On each end of a toy gearmotor's shaft, an adapter has to drive a plywood cam and carry a card arm outside the frame. From the robot's middle plane, the shaft (5.4 mm round, 3.7 mm over two flats) ends at 18.5 mm and the motor's housing at 11.3 mm; the cam lies from 13.2 to 19.2 mm and has an 8 mm hole with flats 6 mm apart; a side plate stands from 20.75 to 23.75 mm with a slot 14 mm wide; and beyond 26 mm the arm, with a 3.9 mm hole, is held between two 6 mm foam discs. A stalled motor gives 0.43 N m, a child pushes everything together by hand, and 100,000 are needed a year.

The adapter is moulded in nylon, which is tough enough to be pressed on by hand.

Its socket narrows slightly over 6.7 mm of depth and wedges on the shaft without play. If one peg took the whole stall torque, the pressure on the flats would peak near 25 MPa, which nylon bears.

Outside, a key 8.1 mm across and 6.1 mm over its flats presses lightly into the cam. An 11 mm flange sets the cam's inner face. Behind the cam a 1.8 mm groove takes a rubber ring that keeps it on. The nose beyond is slightly slimmer than the cam's hole, so the cam goes on easily until the last 6 mm. With the cam trapped between flange and side plate, the peg can't work off the shaft either.

A 4 mm pin runs from 26 to 40 mm and holds both foam discs with the arm between them. A cored hole behind the socket keeps the walls thin. The mould parts along the axis, which frees the groove.

CAD program (CadQuery, mm):

```python
"""Peg. Its z starts at the flange's inner face, 11.8 mm from the robot's middle plane, and points outward.
The places named ..._X count from the middle plane."""

from math import radians, tan
import cadquery as cq

CAM_PLY = 6
DRAFT = 0.6
CORD = 1.5
NOTCH = CORD + 0.3
CAM_X = 13.2
KEY_D, KEY_AF, PRESS = 8, 6, 0.1
PEG_X, PEG_FLANGE_D, PEG_SHOULDER_X, PEG_END_X, PIN_D = 11.8, 11, 26, 40, 4
PEG_CORE_D, PEG_CORE_X, SOCKET_MOUTH = 3, 24, 0.04
RING_SEAT = 0.5  # depth of the groove for the ring that keeps the cam on its key
AXLE_D = 5.4
AXLE_AF = 3.7
AXLE_L = 37


def two_flats(diameter, across_flats):
    return cq.Sketch().circle(diameter / 2).rect(2 * diameter, across_flats, mode="i").clean()


def lean(height):
    """How far a drafted wall leans over this height."""
    return height * tan(radians(DRAFT))


def drafted_cone(diameter, height):
    """A round core that narrows by the draft on its way up."""
    return cq.Workplane(obj=cq.Solid.makeCone(diameter / 2, diameter / 2 - lean(height), height))


def drafted_key(diameter, across_flats, height):
    """A round key with two flats, which narrows by the draft on its way up."""
    less = 2 * lean(height)
    flats = (
        cq.Workplane("XY")
        .rect(2 * diameter, across_flats)
        .workplane(offset=height)
        .rect(2 * diameter - less, across_flats - less)
        .loft(ruled=True)
    )
    return drafted_cone(diameter, height).intersect(flats)


def peg_socket():
    """The socket that wedges on the motor shaft's flats, and the cored hole behind it."""
    key = drafted_key(AXLE_D + SOCKET_MOUTH, AXLE_AF + SOCKET_MOUTH, AXLE_L / 2 - PEG_X)
    return key.union(drafted_cone(PEG_CORE_D, PEG_CORE_X - PEG_X))


def ring_seat():
    return two_flats(KEY_D - 2 * RING_SEAT, KEY_AF - 2 * RING_SEAT)


def peg_blank():
    """Flange, the cam's key, the ring's groove, a nose that leads the cam on, and the arm's pin.
    The cam lies between flange and side plate, so the peg cannot leave the shaft."""
    groove = CAM_X + CAM_PLY
    pin = cq.Sketch().circle(PIN_D / 2)
    steps = [
        (two_flats(KEY_D + PRESS, KEY_AF + PRESS), CAM_X, groove, 0.2),
        (ring_seat(), groove, groove + NOTCH, 0),
        (two_flats(KEY_D - PRESS, KEY_AF - PRESS), groove + NOTCH, PEG_SHOULDER_X, 0.4),
        (pin, PEG_SHOULDER_X, PEG_END_X, 0.5),
    ]
    peg = cq.Workplane("XY").circle(PEG_FLANGE_D / 2).extrude(CAM_X - PEG_X)
    for section, start, end, lead_in in steps:
        step = cq.Workplane("XY", origin=(0, 0, start - PEG_X)).placeSketch(section).extrude(end - start)
        peg = peg.union(step)
        if lead_in:
            peg = peg.faces(">Z").edges().chamfer(lead_in)
    return peg


result = peg_blank().cut(peg_socket())
```
